The harness to a robot's upper hand climbs through a hollow aluminium post and must not rub or swing inside it.

- The way through the post is a slot with round ends, 24 × 14 mm, open at the top.
- The harness is a soft braid of 3.6 mm round an air tube and four wires. It is already threaded, so it can't be passed through a closed hole.
- One M3 screw, 12 mm long, comes through the middle of a long side of the slot, where the post's wall is 5.5 mm thick. It must not touch the harness.
- The part is lowered into the post together with the harness.
- Load: the harness's own weight and the jerks of the arm, a few newtons.
- 300 a year.

The slot itself can locate the part. I copy its shape with 0.2 mm of play all round, 23.6 × 13.6 mm, in acetal 8 mm thick. It slides down easily, can't turn, and the screw draws it against the wall.

The harness snaps sideways through a 2.8 mm mouth into a 3.5 mm eye, slightly under the braid's size, so it is held but not crushed. The mouth opens on the side away from the screw, where the slot's wall closes it off.

The eye sits 3 mm off centre, toward the mouth. Of the 12 mm screw, 6.5 mm enters the part, and its tip stops about 1.5 mm short of the eye. Outline, eye and mouth are milled from sheet, and the M3 thread is drilled from the side in a jig.

The model, in FreeCAD:

```python
"""Line retainer."""

import FreeCAD as App
import Part
from FreeCAD import Vector

CHANNEL_W = 24
BRACKET_SLOT_W = 14
RETAINER_T, RETAINER_PLAY, RETAINER_LINES_Y, RETAINER_EYE, RETAINER_MOUTH = 8, 0.2, 3, 3.5, 2.8
UP = Vector(0, 0, 1)


def slot(length, width, z):
    r = width / 2
    x = length / 2 - r
    return Part.Face(Part.Wire([
        Part.LineSegment(Vector(-x, -r, z), Vector(x, -r, z)).toShape(),
        Part.Arc(Vector(x, -r, z), Vector(x + r, 0, z), Vector(x, r, z)).toShape(),
        Part.LineSegment(Vector(x, r, z), Vector(-x, r, z)).toShape(),
        Part.Arc(Vector(-x, r, z), Vector(-x - r, 0, z), Vector(-x, -r, z)).toShape(),
    ]))


def make_line_retainer():
    """Snaps on the arm's harness and carries it inside the post, where one screw draws it against the wall"""
    t, w = RETAINER_T / 2, BRACKET_SLOT_W - 2 * RETAINER_PLAY
    body = slot(CHANNEL_W - 2 * RETAINER_PLAY, w, -t).extrude(UP * RETAINER_T)
    eye = Part.makeCylinder(RETAINER_EYE / 2, RETAINER_T, Vector(0, RETAINER_LINES_Y, -t))
    mouth = Part.makeBox(RETAINER_MOUTH, w - RETAINER_LINES_Y, RETAINER_T,
                         Vector(-RETAINER_MOUTH / 2, RETAINER_LINES_Y, -t))
    screw = Part.makeCylinder(3 / 2, w / 2 + RETAINER_LINES_Y, Vector(0, -w / 2, 0), Vector(0, 1, 0))
    return body.cut(eye).cut(mouth).cut(screw).removeSplitter()


result = make_line_retainer()
Part.show(result)
```
